- Houses the RF matching network under a plasma reactor, and returns its current to earth. 12 a year.
- Datum: axis of the live stem, underside of the reactor's earthed foot. x to the right, y to the rear.
- Foot: M4 threads at x ±20, y ±48 mm. An 80 mm insulating washer and the stem's nut hang down in the middle.
- Two capacitors, 110 mm long, lie along x at y −55 and 85 mm, 118 mm down. Their left ends meet a 2 mm strap centred at x 72 mm. On the right, 15 mm mounts of 64 mm diameter hold them to the wall. Motors outside have 28 mm spigots and four M3 screws on a 31 mm square.
- RF jack: rear, x 72 mm, 118 mm down, M3 on an 18.2 mm square.
- Heater filter: inside left, 70 x 90 x 55 mm, with M4 threads at y ±35 mm, 100 mm down, and two sockets, up to 17 mm wide, at y 0, 86 and 114 mm down.
- A cover with a fan closes the bottom. It laps the front and rear walls, with M3 screws in each at x −50 and 150 mm, 160 mm down. The coil loses 45 W.
- Contents: 4 kg; up to 2.2 kV at 13.56 MHz.
- Room: 135 mm to left and front, 220 mm to the right.

The case is part of the circuit, so its metal matters more than its strength. I cut it from 2 mm 5052 sheet, which conducts well and folds without cracking. It stays bare, because paint or anodising would break the RF return at the foot.

One blank folds down on four sides into a box of 300 x 260 x 170 mm, open below so that the network can be fitted. The right wall follows from the capacitors: 72 + 1 + 110 + 15 + 2 = 200 mm from the stem. The depth leaves 20 mm under their mounts.

The top has an 86 mm hole, which clears the washer by 3 mm, and four holes for the foot's screws. In the right wall, 28.2 mm holes centre the motors on the capacitors' axes. Jack and cover screw into M3 threads in the sheet, which saves loose nuts.

The fan's air leaves through 17 slots in the front, each 4 x 60 mm. They are tiny against the 22 m wavelength, so hardly any RF escapes.

The model, in CadQuery:

```python
"""Matcher case. Its origin is the middle of the top's outer face, which lies at x 50, y 20 from the stem's axis."""

import cadquery as cq

CLEAR = {3: 3.4, 4: 4.5, 5: 5.5, 6: 6.6, 8: 9, 10: 11}  # clearance holes by thread


def corners(w, h, u=0, v=0):
    return [(u + i * w / 2, v + j * h / 2) for j in (-1, 1) for i in (-1, 1)]


def spread(pattern, centres):
    return [(u + du, v + dv) for u, v in centres for du, dv in pattern]


def pan(w, h, depth, t):
    """A sheet of w x h overall, its outer face at z = 0, folded down on all four sides at an inside radius of t."""
    bend = 2 * t

    def channel(width, length, axis):
        outer = (
            cq.Workplane("XY")
            .box(*((width, length) if axis == "Y" else (length, width)), depth)
            .translate((0, 0, -depth / 2))
            .edges(f"|{axis} and >Z")
            .fillet(bend)
        )
        inner = (
            cq.Workplane("XY")
            .box(*((width - 2 * t, length) if axis == "Y" else (length, width - 2 * t)), depth - t)
            .translate((0, 0, -(depth + t) / 2))
            .edges(f"|{axis} and >Z")
            .fillet(t)
        )
        return outer.cut(inner)

    return channel(w, h - 2 * bend, "Y").union(channel(h, w - 2 * bend, "X"))


NEMA17_HOLES, NEMA17_SPIGOT = 31, 28
STRAP_T = 2
MATCHER_SCREWS = corners(40, 96)
MATCHER_BOX, MATCHER_AT, MATCHER_T = (300, 260, 170), (50, 20), 2
MATCHER_END = MATCHER_AT[0] + MATCHER_BOX[0] / 2
CAPACITOR_Y = {"load": -55, "tune": 85}
CAPACITOR_V = -118
CAPACITOR_L = 110
MOUNT_T = 15
BUS_X = MATCHER_END - MATCHER_T - MOUNT_T - CAPACITOR_L - STRAP_T / 2
JACK_HOLES = corners(18.2, 18.2)
HEATER_FILTER_HOLES = [(0, -35), (0, 35)]
FILTER_PORTS = [(-14, 0), (14, 0)]  # element; thermocouples and bias
MATCHER_LID_X, MATCHER_LID_UP = (-100, 100), 10


def make_matcher_case():
    w, d, h = MATCHER_BOX
    stem = [(-MATCHER_AT[0], -MATCHER_AT[1])]
    shafts = [(y - MATCHER_AT[1], CAPACITOR_V) for y in CAPACITOR_Y.values()]
    jack = [(BUS_X - MATCHER_AT[0], CAPACITOR_V)]

    stem_holes = (
        cq.Workplane("XY")
        .pushPoints(stem)
        .circle(86 / 2)
        .pushPoints(spread(MATCHER_SCREWS, stem))
        .circle(CLEAR[4] / 2)
        .extrude(-MATCHER_T)
    )
    motor_holes = (
        cq.Workplane("YZ")
        .pushPoints(shafts)
        .circle((NEMA17_SPIGOT + 0.2) / 2)
        .pushPoints(spread(corners(NEMA17_HOLES, NEMA17_HOLES), shafts))
        .circle(CLEAR[3] / 2)
        .extrude(w)
    )
    filter_holes = (
        cq.Workplane("YZ")
        .pushPoints([(v - MATCHER_AT[1], -100) for u, v in HEATER_FILTER_HOLES])
        .circle(CLEAR[4] / 2)
        .pushPoints([(-MATCHER_AT[1], -100 - u) for u, v in FILTER_PORTS])
        .circle(20 / 2)
        .extrude(-w)
    )
    jack_holes = (
        cq.Workplane("XZ")
        .pushPoints(jack)
        .circle(16 / 2)
        .pushPoints(spread(JACK_HOLES, jack))
        .circle(3 / 2)
        .extrude(-d)
    )
    lid_holes = (
        cq.Workplane("XZ")
        .pushPoints([(x, MATCHER_LID_UP - h) for x in MATCHER_LID_X])
        .circle(3 / 2)
        .extrude(d, both=True)
    )
    vents = (
        cq.Workplane("XZ")
        .pushPoints([(12 * k, -80) for k in range(-8, 9)])
        .rect(4, 60)
        .extrude(d)
        .edges("|Y")
        .fillet(1.9)
    )

    return (
        pan(w, d, h, MATCHER_T)
        .cut(stem_holes)
        .cut(motor_holes)
        .cut(filter_holes)
        .cut(jack_holes)
        .cut(lid_holes)
        .cut(vents)
    )


result = make_matcher_case()
```
